A robot's double gripper carries one phone housing on each side of its axis. This is the holder for the lower side.

Datum is the gripper's axis and the front face of its head; x points forward, z up. The head is a bar that narrows from 42 mm across at the axis to 14 at its round end, and reaches down to z = −55, and M4 screws can come through it from behind at z = −37 and −48.

The housing, up to 0.2 kg, is held flat on the −y side by two suction cups 22 mm across. They have M5 studs 4.5 mm long and stand 9 mm high. Behind it we want a flat backing of at least 75 by 100 mm, so that it can't tilt. One 6 mm hose comes along the axis and ends in an M5 elbow fitting, 20 mm tall. The upper holder is this one's mirror image, so leave 25 mm below the axis free.

The whole gripper flips within half a second: keep it light. 1,200 a year.

A frame can back the housing and carry its air as well. The holder is milled from 18 mm flat 6061 bar, 86 by 111 mm, and starts 27 mm below the axis to leave the hose its room.

A recess 5 mm deep leaves a 4 mm rim all round. The cups stand in it and reach 4 mm past the rim; as they squeeze, the housing comes to rest on the rim. They sit 28 mm apart, so their lips clear each other by 6 mm.

One 4.2 mm hole, drilled down from the top edge, passes behind both cups and feeds them. The fitting screws into its mouth, so there are no loose hoses on the holder.

Two windows are cut through the floor beside and below that passage. With the recess they take the weight from about 460 g to 270. Two M4 threads in the rear edge meet the head's screws. The aluminium stays bare.

The part in OpenSCAD (millimetres):

```openscad
// Lower holder. x is measured from the robot's tool flange, so the front face of the gripper's head lies at x = 84.

$fn = 96;
eps = 0.5;

DRILL_POINT = tan(20);
PITCH = [[3, 0.5], [4, 0.7], [5, 0.8], [6, 1], [8, 1.25], [10, 1.5], [12, 1.75], [16, 2]];
STEM_END = 76;
HEAD_FRONT = STEM_END + 8;
HOLDER_SCREWS = [[0, 37], [0, 48]];
HOLDER_FROM = 27;
HOLDER_HALF = 9;
HOLDER_FLOOR = -4;
GALLERY = [146, 4.5];
HOLDER = [HEAD_FRONT, HEAD_FRONT + 86, HOLDER_FROM, 138, 7];
HOLDER_RECESS = [HEAD_FRONT + 4, HEAD_FRONT + 82, HOLDER_FROM + 4, 134, 5.5];
HOLDER_WINDOWS = [[104, 158, 94, 120, 5.5], [102, 128, 42, 84, 5.5]];
CUPS = [[GALLERY[0], 48], [GALLERY[0], 76]];

function pitch(size) = lookup(size, PITCH);
function tap_drill(size) = size - pitch(size);

// A rounded rectangle from [a0, a1, b0, b1, r]
module oblong(o) {
    r = o[4];
    offset(r = r)
        translate([o[0] + r, o[2] + r])
            square([o[1] - o[0] - 2 * r, o[3] - o[2] - 2 * r]);
}

// An outline in x and z, extruded along y
module prism(outline, start, end) {
    translate([0, end, 0])
        rotate([90, 0, 0])
            linear_extrude(end - start)
                oblong(outline);
}

// A threaded hole along +z; its drill goes three pitches past a blind thread
module tapped_hole(d, depth, drilled_depth) {
    r = d / 2;
    core = tap_drill(d) / 2;
    rotate_extrude()
        polygon([
            [0, -1], [r, -1], [r, depth], [core, depth],
            [core, drilled_depth], [0, drilled_depth + core * DRILL_POINT]
        ]);
}

module holder() {
    difference() {
        prism(HOLDER, -HOLDER_HALF, HOLDER_HALF);

        prism(HOLDER_RECESS, -HOLDER_HALF - eps, HOLDER_FLOOR);
        for (window = HOLDER_WINDOWS)
            prism(window, HOLDER_FLOOR - eps, HOLDER_HALF + eps);

        // suction cups
        for (cup = CUPS)
            translate([cup[0], HOLDER_FLOOR, cup[1]])
                rotate([-90, 0, 0])
                    tapped_hole(5, 5.8, 5.8 + 3 * pitch(5));

        // air gallery, threaded at its mouth and drilled as far as the last cup
        translate([GALLERY[0], GALLERY[1], HOLDER_FROM])
            tapped_hole(5, 7, CUPS[1][1] - HOLDER_FROM);

        for (screw = HOLDER_SCREWS)
            translate([HEAD_FRONT, screw[0], screw[1]])
                rotate([0, 90, 0])
                    tapped_hole(4, 12, 12 + 3 * pitch(4));
    }
}

// The lower holder is the mirror image of the upper one
mirror([0, 0, 1])
    holder();
```
